- This part sits inside a moulded rubber sleeve that lines a valve. It keeps the sleeve's nose round when a gate pushes the nose back.
- Rubber around it: bore 155 mm, outside 184.4 mm. Heights count from the nose. The straight outside begins 8 mm up, and a second steel ring starts at 28 mm.
- The rubber must bond to it, with at least 2 mm of cover outside and 7 mm inside.
- During moulding it hangs on four radial pins, 2.5 mm in diameter, at 90° and 14 mm above the nose.
- Worst load: 10 bar from outside, if the body's drain is blocked and the pipe is emptied.
- Needed: 1,200 a year.

External pressure makes buckling the governing case. A steel hoop of 87 mm mean radius and 4 mm wall buckles at 3EI/r³ = 3 × 205,000 × 5.33/87³ = 5.0 MPa on its own height. The load there is 1 MPa, plus what the rubber above and below hands over: 2.8 MPa in all if the ring carries the full 28 mm of rubber. A 3 mm wall would buckle at 2.1 MPa, a quarter too weak for that. This case still needs a test. A 2 mm wall would buckle at 0.6 MPa. Even with the load of all 28 mm of rubber, hoop stress at the pin holes is about 80 MPa, so mild steel S235 is enough.

The ring is 170 mm inside and 178 mm outside, which leaves 7.5 mm of rubber inside and 3.2 mm outside. It is 10 mm high and sits from 8 to 18 mm above the nose, within the sleeve's straight part.

Four 2.5 mm holes, 6 mm above its lower edge, take the mould's pins.

A laser-cut strip, rolled and butt welded between two holes, wastes far less steel than a ring cut from plate. Phosphating prepares it for the bonding primer.

CAD program (CadQuery, mm):

```python
"""Stiffener ring; z counts from its lower edge, 8 mm above the sleeve's nose."""

import cadquery as cq

RING_D, RING_T, RING_H, RING_Z, RING_PIN_Z, RING_PIN_D = 174, 4, 10, 8, 14, 2.5

ring = (
    cq.Workplane("XY")
    .circle((RING_D + RING_T) / 2)
    .circle((RING_D - RING_T) / 2)
    .extrude(RING_H)
)
for plane in ("YZ", "XZ"):
    pin = (
        cq.Workplane(plane, origin=(0, 0, RING_PIN_Z - RING_Z))
        .circle(RING_PIN_D / 2)
        .extrude(RING_D / 2 + RING_T, both=True)
    )
    ring = ring.cut(pin)

result = ring
```
